- Fixed body of a three-pole 250 A fuse switch. Datum: mounting plate z = 0, centreline x = 0, mid-length y = 0.
- Earthed plate: four M8 on 114 (x) x 50 (y), centred at y = 5.
- Fuse links at x = 0 and ±57, centred at y = 5, 135 long over their blades; their bodies are up to 75 long and 52 wide, z 27 to 80. They swing in with the cover.
- Six copper straps, 30 wide and 3 thick, undersides at z = 18, 44 to 100 either way from y = 5. Each has a 4.2 x 16 screw at 68.5 and an upright M10 stud at 87.5, with a 16 mm hexagon head and a 20 x 2 washer below.
- Cover: two hooks, 5.3 thick, forks 6.7 wide, turn about y = -101, z = 47.5, through 70°. It rests at z = 64.
- Two terminal shields, 159.8 wide, snap under ledges at z = 15.5.
- Optional auxiliary switch on either side: seat y 58 to 95, from z = 38 up, face at x = ±88.3, one screw at y = 86.5, z = 54.5.
- 150 N on the open handle, 246 from the hinge.
- Flame-retardant, ventilated, finger-safe; 30,000 a year.

Flame-retardant PA6-GF30 insulates and carries the hinge load, and one moulding can hold every seat. Two side slides form the flanks with their vents.

The links leave only 5 mm between them. The phase walls therefore start 3.8 mm thick at the floor and taper to 1.2 mm at z = 87.

The straps sit on steps cored from below to keep the walls near 2.5 mm. Each contact screw ends in a blind boss with a 2 mm floor, so it cannot reach the earthed plate. A 16.4 mm hexagonal pocket stops the stud turning while its nut is tightened from the front.

The pivots are 6 mm pins that span the hollow side walls, supported at both ends. Curved tracks guide the hooks, and a beam at z = 56.5 stops them at 70°. Behind each side vent a screen blocks fingers, and air enters through a low port.

The model, in build123d:

```python
"""Base."""

from math import cos, radians, sin, sqrt, tan
from build123d import *

WALL = 2.5
DRAFT = 0.5
PLAY = 0.2
CORNER_R = 0.8
SIDE, END, RIM = 92, 115, 64  # half width, half length and height of the base
PITCH = 57
POLES = (-PITCH, 0, PITCH)
PARTINGS = (-PITCH / 2, PITCH / 2)  # the walls between the poles
FUSE_Y = 5
STRAP_W = 30
STRAP_Z = 18
SCREW_AT = 68.5
TERMINAL_AT = 87.5
NUT_AF = 16
HEAD_H = 6.4
WASHER_D = 20
WASHER_T = 2
INNER = 80.6  # half the width between the hollow side walls, at the rim
HOLLOW = (82.4, 90.2)
BAY = 39  # the fuse bay, each way from the middle of the fuse
FLOOR_END = 101
WAIST = (-34, 52)  # the recessed part of each side
WAIST_X, WAIST_FOOT, WAIST_KNEE = 89.5, 85.5, 37
VENTS = [(-20, 1), (-2, -1), (20, 1), (38, -1)]  # middle, and which way the top rises
VENT_W, VENT_H, VENT_RISE, VENT_X = 11, 35.5, 2, 83.3
BAFFLE_X, BAFFLE_H, BAFFLE_GAP = 81.5, 14, 9
SCREEN_T, SCREEN_Z = 2, 19.5  # a wall behind each vent keeps fingers from the links' end plates
SEAT_Y, SEAT_Z = (58, 95), 38  # seat of the optional auxiliary switch; its twin on the right
SEAT_RIB, SEAT_FACE, SEAT_BOSS = 73, 88.3, (86.5, 54.5)
TRAY_Y, TRAY_DEPTH, GROOVE_Y = -95, 1.5, (-91.5, -90.2)
ROOF_Y, ROOF_Z, STOP_Z = -87.5, 60, 56.5  # a beam under the roof behind the tray holds the open cover's hook down
BOSS_Z, BOSS_FLOOR = 2, 2  # the blind bosses end clear of the mounting plate
FIXING, FIXING_D = (114, 50), 9  # four M8 bolts to the mounting plate
PHASE_T, PHASE_END, PHASE_DRAFT = 3.8, 110, 1
CREST_T, CREST_Z = 1.6, 87  # between the links the phase walls rise to overlap the cover's ribs
PIVOT_Y, PIVOT_Z, PIVOT_D = -101, 47.5, 6
STOP_L = 4.5
NECK_R = (16.2, 46)
TRACK_R, TRACK_Z, TRACK_X, TRACK_END = NECK_R[1] + 0.3, 22.6, (82.5, 90.1), -36
DECK = 65.5
DECK_T = 2
SHIELD_X = 79.9
RELIEF_Z = 51
LEG = (71, 89)
BARB = 1.2
TOP = 114
SEATS = [Location((x, FUSE_Y, 0), (0, 0, turn)) for turn in (180, 0) for x in POLES]  # load end, then supply end
FAR = 200  # beyond the product
BELOW = (Align.CENTER, Align.CENTER, Align.MAX)


def lean(height):
    return height * tan(radians(DRAFT))


def span(middle, width):
    return middle - width / 2, middle + width / 2


def polygon(points):
    face = Face(Wire.make_polygon(points))
    return face if face.normal_at().Z > 0 else Face(Wire.make_polygon(points[::-1]))


def rectangle(us, vs):
    return [(us[0], vs[0]), (us[1], vs[0]), (us[1], vs[1]), (us[0], vs[1])]


def prism(outline, axis, start, end, draft=DRAFT):
    """An outline in the other two axes, extruded from start to end; it narrows by the draft on the way."""
    face = polygon(outline) if isinstance(outline, list) else outline.face()
    plane, way = {"x": (Plane.YZ, 1), "y": (Plane.XZ, -1), "z": (Plane.XY, 1)}[axis]
    rise = (0, 0, abs(end - start))
    solid = Solid.extrude_taper(face, rise, draft) if draft else Solid.extrude(face, rise)
    return plane.offset(way * start).location * (solid if way * (end - start) > 0 else solid.mirror(Plane.XY))


def block(xs, ys, zs, axis="z", draft=DRAFT):
    """A box that narrows along the axis, from the first value of that axis to the second."""
    ranges = {"x": xs, "y": ys, "z": zs}
    ends = ranges.pop(axis)
    return prism(rectangle(*ranges.values()), axis, *ends, draft)


def box(xs, ys, zs):
    return block(xs, ys, zs, draft=0)


def post(x, y, d, start, end):
    """A drafted round boss or pin, d across at its start."""
    way = Plane((x, y, start), z_dir=(0, 0, end - start))
    return Solid.make_cone(d / 2, d / 2 - lean(abs(end - start)), abs(end - start), way)


def hexagon(x, y, flats):
    return [(x + flats / sqrt(3) * sin(radians(a)), y + flats / sqrt(3) * cos(radians(a))) for a in range(0, 360, 60)]


def both(*shapes):
    return [*shapes, *(shape.mirror(Plane.YZ) for shape in shapes)]


def ends(*lengths):
    """The places along y of lengths from the middle of the fuse, at the load end and at the supply end."""
    return [[FUSE_Y + way * length for length in lengths] for way in (-1, 1)]


def waist(inset, z0, ys):
    """The section across one side at the waist: all outside the wall, or with an inset all inside it."""
    foot, knee = WAIST_FOOT - inset, WAIST_X - inset
    back = 0 if inset else SIDE
    line = [(back, 0), (foot, 0), (knee, WAIST_KNEE), (knee + lean(RIM - WAIST_KNEE), RIM), (back, RIM)]
    limit = block((-FAR, FAR), ys, (RIM, z0)) if inset else block((SIDE, INNER), ys, (-1, RIM + 1), "x")
    return prism(line, "y", -END, END, 0) & limit


def vent(y, way, grow=0):
    front, back = span(y, VENT_W + 2 * grow)
    return [(front, -1), (back, -1), (back, VENT_H + grow + way * VENT_RISE), (front, VENT_H + grow - way * VENT_RISE)]


def vent_screens():
    inside = waist(1, WALL, WAIST)
    return [prism(vent(y, way, WALL), "x", 0, SIDE, 0) & block((VENT_X, FAR), span(y, VENT_W + 2 * SCREEN_T), (0, RIM)) & inside for y, way in VENTS]


def side_openings():
    """What is sunk into one side of the base: the waist, its vents, and the switch seat."""
    cuts = [waist(0, 0, WAIST), block((SIDE, HOLLOW[0]), SEAT_Y, (SEAT_Z, RIM + 1), "x")]
    screen = box((0, VENT_X + SCREEN_T), WAIST, (SCREEN_Z, RIM))
    for y, way in VENTS:
        cuts.append(prism(vent(y, way), "x", SIDE, VENT_X) - screen)
        cuts.append(box((VENT_X, BAFFLE_X), span(y, VENT_W - 1), (WALL, BAFFLE_GAP)))
    return cuts


def over_track(grow, front):
    """All that lies over the hook's track, which curves about the pivot and then runs level."""
    with BuildSketch() as side:
        with Locations((PIVOT_Y, PIVOT_Z)):
            Circle(TRACK_R + grow)
        add(polygon(rectangle((front, 0), (TRACK_Z - grow, TOP))))
        add(polygon(rectangle((front, 0), (0, TOP))), mode=Mode.INTERSECT)
    return prism(side.sketch, "x", 0, FAR, 0)


def base_hollows():
    """What is cored out from below: the side walls, the contact steps, and the room for the shields' barbs."""
    tip, rib = END - 2, span(SEAT_RIB, 3)
    beam = block((0, FAR), (ROOF_Y - STOP_L, 0), (RIM, STOP_Z))
    front = block(HOLLOW, (-tip, WAIST[0] - WALL), (0, ROOF_Z)) - over_track(WALL, ROOF_Y + 1) - beam
    cuts = both(front, *(block(HOLLOW, ys, (0, RIM - WALL)) for ys in ((WAIST[1] + WALL, rib[0]), (rib[1], tip))))
    cuts += both(block((SHIELD_X - 1, WAIST_FOOT - WALL), (FUSE_Y + BAY + WALL, WAIST[1] + WALL + 1), (0, STRAP_Z - WALL)))
    for ys, leg in zip(ends(BAY + WALL, FLOOR_END - WALL), ends(LEG[0] - PLAY, LEG[1] + PLAY)):
        cuts += [block(span(x, PITCH - 2), ys, (0, STRAP_Z - WALL)) & block(span(0, 2 * SHIELD_X), (-FAR, FAR), (0, RIM)) for x in POLES]
        cuts += both(block((SHIELD_X - 1, SHIELD_X + BARB + 0.3), leg, (0, STRAP_Z - WALL)))
    return cuts


def base_wells():
    """The tray, well and groove on each corner post, the pocket for the hook, and the holes for the shields' legs."""
    # the well is as wide as the hollow wall, and runs back so far that the mould reaches the whole pivot
    cuts = [block(TRACK_X, (3 - END, PIVOT_Y + PIVOT_D / 2 + PLAY), (RIM - TRAY_DEPTH, PIVOT_Z)),
            *(block(TRACK_X, ys, (RIM, RIM - TRAY_DEPTH), draft=0) for ys in ((3 - END, TRAY_Y), GROOVE_Y)),
            block(TRACK_X, (ROOF_Y, TRACK_END), (RIM, 0)) & over_track(0, PIVOT_Y),
            block((SHIELD_X, VENT_X + 0.5), (TRACK_END - 1.5, 0), (RIM, RELIEF_Z))]  # the widest links swing through this notch
    return both(*cuts, *(box((SHIELD_X - DECK_T - BARB, INNER - lean(RIM - STRAP_Z)), leg, (STRAP_Z - WALL, STRAP_Z)) for leg in ends(LEG[0] - PLAY, LEG[1] + PLAY)))


def under_phase_walls():
    """The phase walls overhang the contact steps at both ends."""
    return [box(span(x, PHASE_T), ys, (0, STRAP_Z)) for x in PARTINGS for ys in ends(FLOOR_END - 1, END + FUSE_Y)]


steps = (FUSE_Y - FLOOR_END, FUSE_Y + FLOOR_END)
bay = span(FUSE_Y, 2 * BAY)
with BuildPart() as base:
    add(block((-FAR, FAR), (-END, END), (0, RIM)) & box((-SIDE, SIDE), (-FAR, FAR), (0, RIM)))
    fillet([e for e in base.edges() if abs(e.center().Z - RIM / 2) < 1], CORNER_R)
    # the trough, open to the plate beyond the contact steps, and the fuse bay
    add(block((-INNER, INNER), (-FAR, FAR), (RIM, 0)) - block((-FAR, FAR), steps, (0, STRAP_Z)), mode=Mode.SUBTRACT)
    baffle = block((BAFFLE_X, FAR), (-FAR, FAR), (0, BAFFLE_H))
    add(both(waist(WALL, WALL, bay) - baffle, waist(WALL, STRAP_Z, WAIST)), mode=Mode.SUBTRACT)
    # phase walls
    add([block(span(x, PHASE_T), (-PHASE_END, PHASE_END), (WALL, DECK - DECK_T), draft=PHASE_DRAFT) - under_phase_walls() for x in PARTINGS])
    add([block(span(x, CREST_T), bay, (DECK - DECK_T, CREST_Z)) for x in PARTINGS])
    add(both(*vent_screens()))
    add([*base_hollows(), *base_wells(), *both(*side_openings())], mode=Mode.SUBTRACT)
    # each contact's seat: a screw boss and a trap for the M10 bolt's head and washer on a rib, and two guides
    under, pocket, floor = STRAP_Z - WALL, STRAP_Z - WASHER_T - HEAD_H - PLAY, BOSS_Z + BOSS_FLOOR
    guides = [box(span(way * (STRAP_W / 2 + PLAY + WALL / 2), WALL), (SCREW_AT, FLOOR_END - 1), (STRAP_Z, STRAP_Z + WALL)) for way in (-1, 1)]
    bosses = block(span(0, 2), (BAY + 1, TERMINAL_AT), (under, 8)) + post(0, SCREW_AT, 9, under, BOSS_Z)
    bosses += [prism(hexagon(0, TERMINAL_AT, NUT_AF + 5.4), "z", under, pocket - WALL), post(0, TERMINAL_AT, WASHER_D + 2 * WALL, under, under - WALL)]
    holes = [post(0, SCREW_AT, 3.6, STRAP_Z, floor), post(0, TERMINAL_AT, WASHER_D + 0.6, STRAP_Z, STRAP_Z - WASHER_T - PLAY) + prism(hexagon(0, TERMINAL_AT, NUT_AF + 0.4), "z", STRAP_Z, pocket)]
    with Locations(*SEATS):
        add([bosses, *guides])
        add(holes, mode=Mode.SUBTRACT)
    with BuildSketch(Plane.XY.offset(WALL)):  # fixing holes
        with Locations((0, FUSE_Y)), GridLocations(*FIXING, 2, 2):
            Circle(FIXING_D)
    extrude(amount=1)
    with Locations((0, FUSE_Y, WALL + 1)), GridLocations(*FIXING, 2, 2):
        Hole(FIXING_D / 2, WALL + 1)
    # the switch seat's rib and screw boss
    root = HOLLOW[0] - 0.5
    rib = block((root, SEAT_FACE), span(SEAT_RIB, WALL), (SEAT_Z - 1, RIM - PLAY), "x")
    boss = block((root, SEAT_FACE), span(SEAT_BOSS[0], 8), span(SEAT_BOSS[1], 10), "x")
    add(both(rib, boss))
    with Locations(*(Plane((way * SEAT_FACE, *SEAT_BOSS), z_dir=(way, 0, 0)) for way in (-1, 1))):
        Cylinder(1.2, 5, align=BELOW, mode=Mode.SUBTRACT)
    with BuildSketch() as pivot, Locations((PIVOT_Y, PIVOT_Z)):
        Circle(PIVOT_D / 2)
    add(both(prism(pivot.sketch, "x", HOLLOW[0] - 0.5, HOLLOW[1] + 0.5, 0)))

result = base.part
```
